Distances here run rearward from the motor's mounting face.

- -58 to 0: the customer's clamping hub, on a 32 k6 end with an M12 centre thread.
- 4.5 to 11.5: a seal lip for 35 mm.
- 16 to 33: the front bearing, 35 mm bore, fitted from the front, with a 1.5 mm retaining ring before it.
- 84.5 to 214.5: a 120 mm steel core between two 5 mm rings, fitted from the rear; it may come out up to 1.5 mm longer. The core's bore is 39.95 to 40.025 mm with a tongue 5.9 mm wide and 2 mm high; the rings' is 39.97 H7.
- 231 to 246: the rear bearing, 25 mm bore.
- 252: an encoder's 1:10 taper, 9.25 mm at the mouth, drawn in by a central M5 screw.

It carries 66 Nm, 1,000 N radially at -29 and 200 N axially, at 6,000 rpm. Yearly need: 4,000.

I turn it from C45, which also hardens well under the seal, and grind all outer seats between centres so that they run true. The encoder's taper is a bore with the rear centre in its mouth, so I grind it afterwards, with the rear bearing seat running in a steady. A 45 mm collar separates the two sides: the front bearing comes up to it from one end, and core, rings and rear bearing from the other. Diameters step down toward both ends.

The seal's track is hardened and ground to 34.9 mm, so the front bearing passes over it freely before meeting its 35.01 mm seat. The core seat is 40.05 mm, which grips even the widest core bore. A 6 mm keyway, 2.5 mm deep and open to the rear, takes the tongue. The seat runs 3 mm past the last ring: 1.5 mm for a long core and 1.5 mm for the lead-in, which doesn't grip.

The weakest loaded section is the retaining ring's groove, 33 mm across. Bending gives 13 MPa there and torsion 9 MPa, low for C45 even with the notch.

The model, in CadQuery:

```python
"""Shaft."""

import cadquery as cq
from math import radians, tan

LEAD_IN = 0.5
TAP_DRILL = {3: 2.5, 4: 3.3, 5: 4.2, 6: 5, 12: 10.2}
PITCH = {3: 0.5, 4: 0.7, 5: 0.8, 6: 1, 12: 1.75}
DRILL_POINT = 140
TIP_D, TIP_L, TIP_CHAMFER = 32, 58, 1.2  # DIN 748, k6
TIP_OVER = 0.01  # the middle of k6
TIP_THREAD, TIP_TAPPED, TIP_BORE, TIP_CONE, TIP_BORE_DEPTH = 12, 28, 13, 17, 9.5  # DIN 332-2 centre hole M12
TRACK_D = 34.9  # within the 35 h11 of DIN 3760; the front bearing passes over the seal's track without scoring it
COLLAR_D, CORE_SEAT_D, NECK_D = 45, 40, 31
TAPER_D, TAPER_L, TAPER_SLOPE = 9.25, 15, 0.1  # the encoder's 1:10 taper
TAPER_THREAD, TAPER_TAPPED, REAR_CONE = 5, 12, 10.5
KEYWAY_W, KEYWAY_DEPTH = 6, 2.5
BEARING_GRIP, CORE_GRIP = 0.01, 0.05  # interference on the diameter
SHAFT_END_AT = 252
FRONT_BORE = 35
FRONT_W = 17
FRONT_AT = 16
REAR_BORE = 25
REAR_AT = 231
SHAFT_CLIP_D = 33
SHAFT_CLIP_T = 1.5
CLIP_PLAY = 0.1
STACK_AT = 90
STACK_L = 119
CORE_L = 120
CORE_AT = STACK_AT + (STACK_L - CORE_L) / 2
CORE_END_AT = CORE_AT + CORE_L
CORE_SPARE = 3  # the core may come out 1.5 longer, with the rear ring pressed up to it, and the seat's lead-in takes the other 1.5
RING_T = 5


def turned(points):
    """A round shape from its (radius, z) half section."""
    return cq.Workplane("XZ").polyline(points).close().revolve(360, (0, 0), (0, 1))


def drilled(thread, tapped):
    """Full-diameter depth of the tap drill: the tap runs 1.5 pitches past the thread and keeps clear of the floor."""
    return tapped + 3 * PITCH[thread]


def point(diameter):
    return diameter / 2 / tan(radians(DRILL_POINT / 2))


def tapped_hole(thread, tapped):
    """The room of a blind tapped hole with a countersunk mouth, from z = 0 down."""
    r, core, deep = thread / 2, TAP_DRILL[thread] / 2, drilled(thread, tapped)
    return turned([(0, 0), (r + LEAD_IN, 0), (r, -LEAD_IN), (r, -tapped), (core, -tapped), (core, -deep), (0, -deep - point(2 * core))])


def facing_front(hole, z):
    """A hole with its mouth at z that runs toward the rear."""
    return hole.rotate((0, 0, 0), (1, 0, 0), 180).translate((0, 0, z))


def groove(diameter, start, end):
    """The ring that turning takes off down to a diameter."""
    return cq.Workplane("XY", origin=(0, 0, start)).circle(FRONT_BORE).circle(diameter / 2).extrude(end - start)


FRONT_R, REAR_R, CORE_SEAT_R = (FRONT_BORE + BEARING_GRIP) / 2, (REAR_BORE + BEARING_GRIP) / 2, (CORE_SEAT_D + CORE_GRIP) / 2
TIP_R = (TIP_D + TIP_OVER) / 2
COLLAR_END_AT, CORE_SEAT_END_AT = CORE_AT - RING_T, CORE_END_AT + RING_T + CORE_SPARE
SHAFT_FRONT = [(TIP_R - TIP_CHAMFER, -TIP_L), (TIP_R, TIP_CHAMFER - TIP_L), (TIP_R, 0), (FRONT_R - LEAD_IN, 0), (FRONT_R, 1.5),
               (FRONT_R, FRONT_AT + FRONT_W), (COLLAR_D / 2 - LEAD_IN, FRONT_AT + FRONT_W), (COLLAR_D / 2, FRONT_AT + FRONT_W + LEAD_IN),
               (COLLAR_D / 2, COLLAR_END_AT)]
SHAFT_REAR = [(REAR_R - 1, SHAFT_END_AT), (REAR_R, SHAFT_END_AT - 1), (REAR_R, REAR_AT), (NECK_D / 2, REAR_AT), (NECK_D / 2, CORE_SEAT_END_AT),
              (CORE_SEAT_R - LEAD_IN, CORE_SEAT_END_AT), (CORE_SEAT_R, CORE_SEAT_END_AT - 1.5), (CORE_SEAT_R, COLLAR_END_AT)]
SHAFT_GROOVE = (FRONT_AT - SHAFT_CLIP_T - CLIP_PLAY, FRONT_AT)
SEAL_TRACK = (0, SHAFT_GROOVE[0])
TAPER_END_D = TAPER_D - TAPER_SLOPE * TAPER_L


def centre_depth(mouth):
    """Depth to the apex of a 60 degree centre."""
    return mouth / 2 / tan(radians(30))


def centre(mouth):
    """The room of a 60 degree centre, from z = 0 down."""
    return turned([(0, 0), (mouth / 2, 0), (0, -centre_depth(mouth))])


tip_bore = cq.Workplane("XY").circle(TIP_BORE / 2).extrude(-TIP_BORE_DEPTH)
taper = turned([(0, SHAFT_END_AT), (TAPER_D / 2, SHAFT_END_AT), (TAPER_END_D / 2, SHAFT_END_AT - TAPER_L), (0, SHAFT_END_AT - TAPER_L)])
keyway = (
    cq.Workplane("XZ", origin=(0, CORE_SEAT_D / 2 - KEYWAY_DEPTH, (CORE_AT + CORE_SEAT_END_AT) / 2))
    .slot2D(CORE_SEAT_END_AT - CORE_AT + KEYWAY_W, KEYWAY_W, 90)
    .extrude(-2 * KEYWAY_DEPTH)
)

shaft = (
    turned([(0, -TIP_L), *SHAFT_FRONT, *SHAFT_REAR[::-1], (0, SHAFT_END_AT)])
    .cut(groove(SHAFT_CLIP_D, *SHAFT_GROOVE))
    .cut(groove(TRACK_D, *SEAL_TRACK))
    .cut(facing_front(tip_bore, -TIP_L))
    .cut(facing_front(centre(TIP_CONE), -TIP_L))
    .cut(facing_front(tapped_hole(TIP_THREAD, TIP_TAPPED), -TIP_L))
    .cut(taper)
    .cut(centre(REAR_CONE).translate((0, 0, SHAFT_END_AT)))
    .cut(tapped_hole(TAPER_THREAD, TAPER_L + TAPER_TAPPED).translate((0, 0, SHAFT_END_AT)))
    .cut(keyway)
)

result = shaft
```
